This link drives the left wing of a toy owl from a crank that turns at up to 78 rpm, with 84 mm between its two pivots. At the crank an M3 screw and lock nut clamp it against a washer, with its inner face only 0.65 mm from the face of the turning disc; at the wing it swings on an M3 stud, between a shoulder and a lock nut that stand 2.9 mm apart. It pushes and pulls with up to 17 N when a child holds the wing at mid-stroke; near dead centre the force can rise further, and there it may bow. Children also use it in other builds, on a grid of M3 holes 12 mm apart, and the works needs 10,000 a year for dry rooms.

Eighty-four millimetres is seven pitches of the grid, so a plain strip with eight equal holes does the job and stays useful in other builds. It is 94 × 10 mm and 2.4 mm thick, which leaves 0.5 mm of end play in the 2.9 mm gap at the wing.

Pushing is the harder case, because a long strip bows. Even if the section through a hole, 6.7 × 2.4 mm, ran the whole length, ABS would buckle only at about π² × 2200 × 7.7 / 84² = 24 N, against 17 N at mid-stroke. Near dead centre it can bow, as the brief allows. In tension the same section sees 1 MPa.

I mould it in ABS, with edges that lean 1.2 degrees for release. Both faces are flat, since a rib or boss on the inner side would strike the disc. The shallow dimples between the holes are sunk 0.2 mm into the outer face. The holes are 3.3 mm, so the strip swings freely on the stud.

The part in FreeCAD (millimetres):

```python
"""Rear link."""

import math

import FreeCAD as App
import Part
from FreeCAD import Vector

PITCH = 12
HOLE = 3.3  # clears M3
PLATE = 2.4
NARROW_EDGE = 5
DIMPLE_D, DIMPLE_DEPTH = 4, 0.2
REAR_LINK_HOLES = 8
DRAFT = 0.6  # degrees, on moulded walls
BRACKET_CORNER = 1.5


def rounded(length, width, corner, z=0):
    x, y = length / 2 - corner, width / 2 - corner
    arcs = []
    for i, (cx, cy) in enumerate([(x, y), (-x, y), (-x, -y), (x, -y)]):
        circle = Part.Circle(Vector(cx, cy, z), Vector(0, 0, 1), corner)
        arcs.append(Part.ArcOfCircle(circle, i * math.pi / 2, (i + 1) * math.pi / 2))
    edges = []
    for i, arc in enumerate(arcs):
        following = arcs[(i + 1) % 4]
        edges.append(arc.toShape())
        edges.append(Part.LineSegment(arc.EndPoint, following.StartPoint).toShape())
    return Part.Wire(edges)


def cylinders(points, d, height, z=0):
    return [Part.makeCylinder(d / 2, height, Vector(x, y, z)) for x, y in points]


def grid(columns, rows):
    return [((i - (columns - 1) / 2) * PITCH, (j - (rows - 1) / 2) * PITCH) for i in range(columns) for j in range(rows)]


def plate(columns, rows, dimples, corner, edge):
    length = (columns - 1) * PITCH + 2 * edge
    width = (rows - 1) * PITCH + 2 * edge
    inset = PLATE * math.tan(math.radians(2 * DRAFT))
    bottom = rounded(length, width, corner)
    top = rounded(length - 2 * inset, width - 2 * inset, corner - inset, PLATE)
    part = Part.makeLoft([bottom, top], True, True)
    part = part.cut(cylinders(grid(columns, rows), HOLE, PLATE))
    return part.cut(cylinders(dimples, DIMPLE_D, DIMPLE_DEPTH, PLATE - DIMPLE_DEPTH))


holes = REAR_LINK_HOLES

result = plate(holes, 1, dimples=grid(holes - 1, 1), corner=BRACKET_CORNER, edge=NARROW_EDGE)
Part.show(result)
```
